In a servomotor's spring-applied holding brake, this disc turns with the shaft and is gripped between two flat, ground steel faces.

Requirements, with the shaft's axis as datum:
- Hold at least 8.34 N m, dry, with a grip of 424 N
- Driven by a steel hub, a hexagon 53 mm across flats with 8 mm corner radii; it must slide along the hub when released and go on easily in blind assembly
- Steel faces: both reach from 60 to 108 mm diameter
- Three posts round the disc leave a 92 mm circle free
- Room between the faces: 4.15 mm with the brake released. The thickness sets this 0.15 mm gap, so it may vary by 0.025 mm only
- Up to 3000 rpm while released; up to 150 °C
- 12,000 a year

Grip and torque settle the lining. With two faces at a mean radius of 41.4 mm, 8.34 N m needs a friction of 8.34 / (2 × 424 × 0.0414) = 0.24. A phenolic friction compound (bakelite) with about 0.35 holds 12.3 N m. It is pressed hot in a shut mould.

The outside is 91 mm, close to what the posts allow, because radius gives torque. Only the ring from 74 to 91 mm rubs, at 424 N / 2203 mm² = 0.19 MPa. Inside it both faces lie 0.25 mm lower, so wear can't shift the contact inward.

Pressing can't hold the thickness, so the rubbing faces are turned to 4 mm. The hexagon is milled to 53.15 mm: 0.15 mm of play lets the disc slide and costs about 0.8° of shaft movement from stop to stop at nominal size. Its edges have 0.3 mm chamfers to find the hub.

The model, in CadQuery:

```python
"""Friction disc."""

import math

import cadquery as cq

DISC_D, DISC_T, LINING_BORE, DISC_RELIEF, DISC_LEAD_IN = 91, 4, 74, 0.25, 0.3
HUB_AF = 53
HUB_R = 8
HUB_PLAY = 0.15


def hexagon(across_flats, radius):
    return (
        cq.Sketch()
        .regularPolygon(across_flats / math.sqrt(3), 6)
        .vertices()
        .fillet(radius)
        .reset()
    )


stock = 0

web = cq.Workplane("XY", origin=(0, 0, DISC_RELIEF))
hub = web.placeSketch(hexagon(HUB_AF + HUB_PLAY - 2 * stock, HUB_R - stock)).extrude(
    DISC_T - 2 * DISC_RELIEF
)
lining = (
    cq.Workplane("XY", origin=(0, 0, -stock))
    .circle(DISC_D / 2)
    .circle(LINING_BORE / 2)
    .extrude(DISC_T + 2 * stock)
)

result = (
    web.circle(DISC_D / 2)
    .extrude(DISC_T - 2 * DISC_RELIEF)
    .cut(hub)
    .faces("|Z")
    .edges()
    .filter(lambda edge: edge.Length() < HUB_AF)
    .chamfer(DISC_LEAD_IN + stock)
    .union(lining)
)
```
